We need the fixed half of an end stop for a robot's shoulder joint. Datum: joint axis and the outer face of the cheek; angles run from the block's middle radius, positive forward.

The aluminium cheek is 10 mm thick. It has a window reaching out to radius 69.5, from -38° to +48°, with its outer corners rounded to 3.5, and three M6 threads at radius 81, at -30°, 0° and +30°. A fixed cap fills everything inside radius 57.5. The turning barrel's face lies 11.5 below the datum face and has a groove 13 wide and 18 deep, centred on radius 63.5.

A polyurethane buffer, 11 wide and 18 high, will be bonded to the block at -20° and lie ahead of it in the groove, its underside 28.5 below datum. The arm hits it with 6 kN along the groove, pushing toward -38°. Block and buffer must come out together from outside. Dry, indoors. Make 500 a year.

The 6 kN should go into the cheek by bearing, not through screws alone. So the block has three steps: a foot outside, a key in the window and a finger in the groove.

The key is 11 wide and 8 deep, and it bears on the window's end at -38°, right behind the finger. The finger runs from -38° to -20°, about 20 mm along the groove, and reaches 28.5 deep, 1 mm off the groove's floor. With the load at the buffer's mid-height, 11.5 mm below the key, bending is 6000 × 11.5 / (11 × 20² / 6), about 95 MPa. C45 carries that easily.

The foot is 11 thick, from radius 58 to 90, with three 6.6 holes for M6 screws. Key and finger stay within the window's outline, so the block lifts straight out. It is milled from a block, turned over once, and blackened.

The part in build123d (millimetres):

```python
"""J2 stop block. Its key lies in the cheek's window, and bears on the end behind the finger. It comes out with its buffer once its three screws are out."""

import math
from collections import namedtuple
from build123d import *

J2_BUFFER_R = 63.5
J2_BUFFER_WIDTH = 11
BLOCK_R, BLOCK_FOOT, BLOCK_PCD, BLOCK_PLAY, BLOCK_KEY, FINGER_LENGTH = 90, 11, 162, 0.5, 8, 28.5  # key and finger: from the foot
BLOCK_HALF = 38
BLOCK_FINGER = -20
J2_BUFFER_TIP = 42
PITCH = {3: 0.5, 4: 0.7, 5: 0.8, 6: 1.0, 8: 1.25}
CLEAR = {3: 3.4, 4: 4.5, 5: 5.5, 6: 6.6, 8: 9}
COUNTERBORE = {3: 6, 4: 8, 5: 10}


def sin(degrees):
    return math.sin(math.radians(degrees))


def cos(degrees):
    return math.cos(math.radians(degrees))


def level(z, x=0, y=0, way=1):
    return Plane((x, y, z), x_dir=(1, 0, 0), z_dir=(0, 0, way))


def reverse(plane):
    return Plane(plane.origin, x_dir=plane.x_dir, z_dir=-plane.z_dir)


def polar(pcd, angles):
    return [(pcd / 2 * cos(a), pcd / 2 * sin(a)) for a in angles]


Holes = namedtuple("Holes", "face spots d depth kind through sink", defaults=("drill", True, None))  # sink: diameter and depth of a counterbore


def clearance(face, spots, size, depth, sunk=0):
    return Holes(face, spots, CLEAR[size], depth, sink=(COUNTERBORE[size], sunk) if sunk else None)


def pilot_depth(holes):
    """How deep the drill goes at full diameter, ahead of a tap or reamer."""
    return holes.depth + (0 if holes.through or holes.kind == "drill" else 3 * PITCH[holes.d] if holes.kind == "tap" else 1)


def pilot_drill(holes):
    return round(holes.d - {"tap": PITCH.get(holes.d), "ream": 0.2, "drill": 0}[holes.kind], 2)


def rod(face, d, length):
    """A cylinder that stands on a face, or goes into it if the length is negative."""
    return Solid.make_cylinder(d / 2, abs(length), face if length > 0 else reverse(face))


def spot_on(face, spot):
    return Plane(face.from_local_coords(spot), x_dir=face.x_dir, z_dir=face.z_dir)


def cut(*tools):
    add(list(tools), mode=Mode.SUBTRACT)


def drill(*patterns):
    """Cuts patterns of holes into the part being built."""
    tools = []
    for holes in patterns:
        tool = rod(Plane.XY, holes.d, -holes.depth)
        if pilot_depth(holes) > holes.depth:
            tool += rod(Plane.XY, pilot_drill(holes), -pilot_depth(holes))
        if holes.sink:
            tool += rod(Plane.XY, holes.sink[0], -holes.sink[1])
        tools += [spot_on(holes.face, spot).location * tool for spot in holes.spots]
    cut(*tools)


def band(radius, width):
    return radius - width / 2, radius + width / 2


def sector(radii, start, end, rounding=(0, 0)):
    """A piece of a ring; rounding: of its inner and its outer corners."""
    with BuildSketch() as sketch:
        with BuildLine():
            inner, outer = [ThreePointArc(*polar(2 * radii[0], (start, (start + end) / 2, end))), ThreePointArc(*polar(2 * radii[1], (start, (start + end) / 2, end)))]
            Line(inner @ 0, outer @ 0)
            Line(inner @ 1, outer @ 1)
        make_face()
        for radius, corner in zip(radii, rounding):
            if corner:
                fillet([v for v in sketch.vertices() if abs(math.hypot(v.X, v.Y) - radius) < 0.01], corner)
    return sketch.sketch


BLOCK_SCREWS = polar(BLOCK_PCD, (-30, 0, 30))
BLOCK_BAND, WINDOW_BAND, WINDOW_END = band(J2_BUFFER_R, J2_BUFFER_WIDTH), band(J2_BUFFER_R, J2_BUFFER_WIDTH + 2 * BLOCK_PLAY), J2_BUFFER_TIP + 6
BLOCK_OUTLINE = sector((BLOCK_BAND[0], BLOCK_R), -BLOCK_HALF, BLOCK_HALF, (0, 6))
BLOCK_KEY_OUTLINE = sector(BLOCK_BAND, -BLOCK_HALF, BLOCK_HALF, (0, 3))
AHEAD_OF_FINGER = sector(WINDOW_BAND, BLOCK_FINGER, WINDOW_END)
FINGER_OUTLINE = BLOCK_KEY_OUTLINE - AHEAD_OF_FINGER
BLOCK_HOLES = [clearance(level(0, way=-1), BLOCK_SCREWS, 6, BLOCK_FOOT)]

with BuildPart() as stop:
    extrude(BLOCK_OUTLINE, BLOCK_FOOT, dir=(0, 0, 1))
    extrude(BLOCK_KEY_OUTLINE, BLOCK_KEY, dir=(0, 0, -1))
    extrude(FINGER_OUTLINE.face(), FINGER_LENGTH, dir=(0, 0, -1))
    drill(*BLOCK_HOLES)

result = stop.part
```
